Design the short column that carries a machine operator's console tray on its supporting arm.

- The arm's flat top is 797 mm above the floor, 110 mm wide and 90 mm from front to back, with the column at its middle. Its front edge is a bend of 10 mm outside radius. The underside of the tray's steel pan is at 860 mm. Both are mild steel plate, 4.8 mm thick.
- Screen and stop-button leads rise through the column. The hole in the arm is 40 mm, the one in the pan 44 mm, both on the column's axis.
- The tray's farthest corner is 390 mm from that axis. People lean on it with up to 500 N.
- The console never needs to swivel.
- It stands indoors, in view, painted with its neighbours.
- Yearly need: 150.

Leads have to pass up the middle, and the load can come from any corner of the tray. A round tube suits both: it is hollow and equally stiff in every direction.

The leaning load makes 500 N x 0.39 m = 195 N m. A tube of 60 x 3 mm has a section modulus of 7,290 mm³, so it sees 27 MPa. The size is set more by the holes: its 54 mm bore clears the 44 mm hole in the pan all round, so no lead meets an edge of the tube. At 60 mm it also leaves 25 mm of the arm's top to the left and right for a weld, and 15 mm in front and behind. The bend takes 10 mm of that in front, and the 5 mm of flat left there is enough for a 3 mm fillet.

The length is the gap itself, 63 mm. S235 welds to both plates, and the part is finished after two saw cuts.

The model, in CadQuery:

```python
"""Neck, upright on its own axis: z = 0 is the arm's top, 797 above the floor."""

import cadquery as cq

ARM_Z = (615, 797)
NECK_D = 60
NECK_WALL = 3
PAN_Z = (860, 890)

bore = NECK_D - 2 * NECK_WALL
length = PAN_Z[0] - ARM_Z[1]

result = cq.Workplane("XY").circle(NECK_D / 2).circle(bore / 2).extrude(length)
```
